- Holds the servo that swings a rover's leg; 30 a year.
- Datum: the servo's upright output axis, on top of the body's bottom plate; x points outward.
- Servo: case 40.4 × 20, from x = −30.3 to 10.1. Undersides of its ears at z = 30, with holes at x = −34.85 and 14.65, y = ±5. The case hangs 26.7 below them.
- Its lead leaves the outer end at z = 7.3, through a grommet about 5 wide and 1 proud. The servo goes in from above with its lead on.
- Bottom plate: holes for 2.9 mm screws at (−34.5, 0) and (14.3, 6.5). A screw's end stands 0.5 proud on the axis.
- Torque: 1.45 N m steady, 4.4 at stall.
- Room: y within ±14; outward within 26 of the axis.
- Dry, indoors.

At stall the ears pass on 4.4 N m over 49.5 mm, about 90 N at each end. Two end posts take that, joined by a floor. The cradle is printed in PETG, upright on its foot.

The room for the case is 40.9 mm long, with 0.25 mm at each end, and leaves posts of 8 mm. It is cut through the full width of 22 mm, so both long sides of the servo stand in free air and shed heat. The floor is 3 mm, which leaves 0.3 mm under the case.

Ear screws get 3 mm holes, 10 deep. The plate's screws get 2.5 mm holes, 9 deep, from below. A 4.4 mm hole clears the screw end on the axis.

The outer post has a slot of 2.6 mm down to the lead's window. The flat lead comes down it on edge, and a 5 mm groove beside the case lets the grommet follow.

CAD program (CadQuery, mm):

```python
"""Cradle. Carries a swing servo by its ears, on the bottom plate."""

import cadquery as cq

PILOT = {2.2: 1.9, 2.9: 2.5, 3.5: 3}  # thread-forming screws in printed plastic
LEAD_IN = 0.4
SERVO_L = 40.4
SERVO_UP = 10
SERVO_DOWN = 26.7
SERVO_AX = 10.1
SERVO_MID = SERVO_AX - SERVO_L / 2
EAR_PITCH = 49.5
EAR_ACROSS = 10
EAR_HOLES = [(SERVO_MID + x * EAR_PITCH / 2, y * EAR_ACROSS / 2) for x in (-1, 1) for y in (-1, 1)]
LEAD_Z, SERVO_PLAY = 4 - SERVO_DOWN, 0.25
PLATE = 2
BODY_GAP = 40
FLOOR = -PLATE - BODY_GAP
CRADLE_FLOOR, CRADLE_L, CRADLE_W, CRADLE_SCREWS = 3, 57, 22, [(-34.5, 0), (14.3, 6.5)]
LEAD_SLOT, GROMMET_GROOVE = 2.6, (3, 5)
SWING_SERVO_Z = -PLATE - SERVO_UP
UP = (True, True, False)

high = SWING_SERVO_Z - FLOOR
cradle = (
    cq.Workplane("XY", origin=(SERVO_MID, 0, 0))
    .box(CRADLE_L, CRADLE_W, high, centered=UP)
    .edges("|Z")
    .fillet(2)
    .cut(
        cq.Workplane("XY", origin=(SERVO_MID, 0, CRADLE_FLOOR))
        .box(SERVO_L + 2 * SERVO_PLAY, CRADLE_W, high, centered=UP)
    )
    .faces(">Z")
    .edges("|Y")
    .filter(lambda e: abs(e.Center().x - SERVO_MID) < SERVO_L / 2 + 1)
    .chamfer(LEAD_IN)
)

lead = cq.Workplane("XY", origin=(SERVO_AX + 5, 0, high + LEAD_Z))
groove = cq.Workplane("XY", origin=(SERVO_AX + SERVO_PLAY, 0, high + LEAD_Z))
cradle = (
    cradle
    .cut(cq.Workplane("XY", origin=(0, 0, high)).pushPoints(EAR_HOLES).circle(PILOT[3.5] / 2).extrude(-10))
    .cut(cq.Workplane("XY").pushPoints(CRADLE_SCREWS).circle(PILOT[2.9] / 2).extrude(9))
    .cut(cq.Workplane("XY").circle(2.2).extrude(CRADLE_FLOOR))  # room for the screw's end on the axis
    .cut(lead.box(10, 6, 5))  # the lead's way out
    .cut(lead.box(10, LEAD_SLOT, high, centered=UP, combine=False))  # it comes down this slot on edge
    .cut(groove.box(*GROMMET_GROOVE, high, centered=UP))
)

result = cradle
```
